Above the filter in a robot cleaner's dust bin we need a lid that people lift out by hand to change the filter. They won't look which way round it goes back, so both ways must work.

The bin's top is z = 0, and the lid may not stand above it, as the bin slides in under a deck. The well is 110.2 × 47.2 mm at the top, with its middle at x = y = 0. The filter's frame, 105 × 42 mm, has its top at z = −11.5, and the lid must keep it down. Two pull tabs on the frame, at x = ±49.4 and y = −7 to 7, rise 9 mm above it. Air leaves through the front wall, from x = −40 to 4 and z = −11.5 to −3.5, under up to 2 kPa of suction. A foam ring, 3 mm high and 3.5 mm wide, seals the lid near the top; it wants about a quarter of squeeze. 100,000 a year.

The seal sets the size. A 3.5 mm ring squeezed by a quarter fills 2.6 mm, so the lid is 105 × 42 mm. Its top 2.9 mm are straight to give the foam an even seat; below that the sides are drafted.

I mould it in ABS as an upturned tray with 2 mm walls, which reach down to z = −11.5 and rest on the filter's frame. Suction pulls the lid down with 0.002 × 105 × 42 = 9 N, so the seal's grip is enough and there are no clips.

The front wall would block the air outlet, so it has a notch 46 mm wide there. A second notch, turned by half a circle, lets the lid go in either way round.

Nothing may stand above the top, so there is no handle. Two round dips, 14.4 mm wide and 5.2 mm deep, lie 20 mm apart, and finger and thumb grip the 5.6 mm bar between them.

The part in build123d (millimetres):

```python
"""Bin lid. Here z = 0 is the floor under the robot, so the bin's top lies at z = 69.5."""

from math import radians, tan
from build123d import *

WALL = 2
DRAFT = 1
RIB_DRAFT = 0.6
LAND = 2.9
PLAY = 0.2
COVE = WALL / 2
SIDES = (1, -1)
CUT = Mode.SUBTRACT
FAN = (-18, -14)
DUCT_R = 22
DUCT_Z = (58, 66)
BIN_TOP = 69.5
FILTER = (105, 42)
FILTER_Z = (46, 58)


def slope(angle):
    return tan(radians(angle))


def prism(shape, z0, z1, draft=DRAFT, mode=Mode.ADD, both=False, plane=Plane.XY):
    faces = [face if face.normal_at().Z > 0 else -face for face in shape.faces()]
    solid = extrude(faces, amount=abs(z1 - z0), taper=draft, mode=Mode.PRIVATE)
    solid = plane * Pos(0, 0, z0) * (solid if z1 > z0 else solid.mirror(Plane.XY))
    add([solid, solid.mirror(Plane.YZ)] if both else solid, mode=mode)


def outline(*corners):
    """A polygon; a third number rounds that corner."""
    if sum(a[0] * b[1] - a[1] * b[0] for a, b in zip(corners, corners[1:] + corners[:1])) < 0:
        corners = corners[::-1]
    with BuildSketch() as sketch:
        Polygon(*(c[:2] for c in corners), align=None)
        for x, y, r in (c for c in corners if len(c) > 2 and c[2]):
            fillet(sketch.vertices().sort_by_distance((x, y, 0))[0], r)
    return sketch.sketch


def oblong(x, y, r=0):
    return outline((x[0], y[0], r), (x[1], y[0], r), (x[1], y[1], r), (x[0], y[1], r))


def centred(size, r=1):
    return oblong((-size[0] / 2, size[0] / 2), (-size[1] / 2, size[1] / 2), r)


def block(x, y, z, r=0, draft=DRAFT, mode=Mode.ADD, both=False):
    prism(oblong(x, y, r), *z, draft, mode, both)


def cove(body, where=lambda middle: True, r=COVE):
    """Rounds the inside corners of a builder's part, picked by their middles."""
    sides = {}
    for face in body.faces():
        for edge in face.edges():
            sides.setdefault(edge, []).append(face)
    picked = [(edge, *faces) for edge, faces in sides.items() if len(faces) == 2 and where(edge @ 0.5)]
    fillet([edge for edge, one, other in picked if one.normal_at(edge @ 0.5).cross(other.normal_at(edge @ 0.5)).dot(edge % 0.5) < -0.5], r)


def level(*heights):
    return lambda middle: any(abs(middle.Z - z) < 0.01 for z in heights)


def hollow(shape, z0, z1, draft=DRAFT, r=COVE, mode=CUT):
    """A pocket whose floor, z1, runs into its walls with a radius."""
    with BuildPart() as room:
        prism(shape, z0, z1, draft)
        fillet(room.edges().group_by(Axis.Z)[-1 if z1 > z0 else 0], r)
    add(room.part, mode=mode)


def turned(profile, at=((0, 0),), span=(0, 360), mode=Mode.ADD):
    """A profile of (radius, z) turned about upright axes."""
    solid = revolve(Plane.XZ * outline(*profile), Axis.Z, span[1] - span[0], mode=Mode.PRIVATE)
    with Locations(*at):
        add(solid.rotate(Axis.Z, span[0]), mode=mode)


def posts(points, d, z0, z1, draft=RIB_DRAFT, mode=Mode.ADD):
    turned([(0, z0), (d / 2, z0), (d / 2 - abs(z1 - z0) * slope(draft), z1), (0, z1)], points, mode=mode)


under, front = BIN_TOP - WALL, -FILTER[1] / 2
with BuildPart() as part:
    prism(centred(FILTER, 2), BIN_TOP, BIN_TOP - LAND, 0)
    prism(centred(FILTER, 2), BIN_TOP - LAND, FILTER_Z[1])
    hollow(centred((FILTER[0] - 2 * WALL, FILTER[1] - 2 * WALL), 1.3), FILTER_Z[1], under)
    with PolarLocations(0, 2):  # a notch for the outlet, whichever way round the lid goes in
        block((FAN[0] - DUCT_R - 1, FAN[0] + DUCT_R + 1), (front - 1, front + 4), (FILTER_Z[1], DUCT_Z[1] + PLAY), mode=CUT)
    # Two finger dips
    dips = [(25 + s * 10, 0) for s in SIDES]
    posts(dips, 18, under, under - 5)
    cove(part, level(under), 0.9)
    posts(dips, 14.4, BIN_TOP, under - 3.2, mode=CUT)
    cove(part, level(under - 3.2))

result = part.part
```
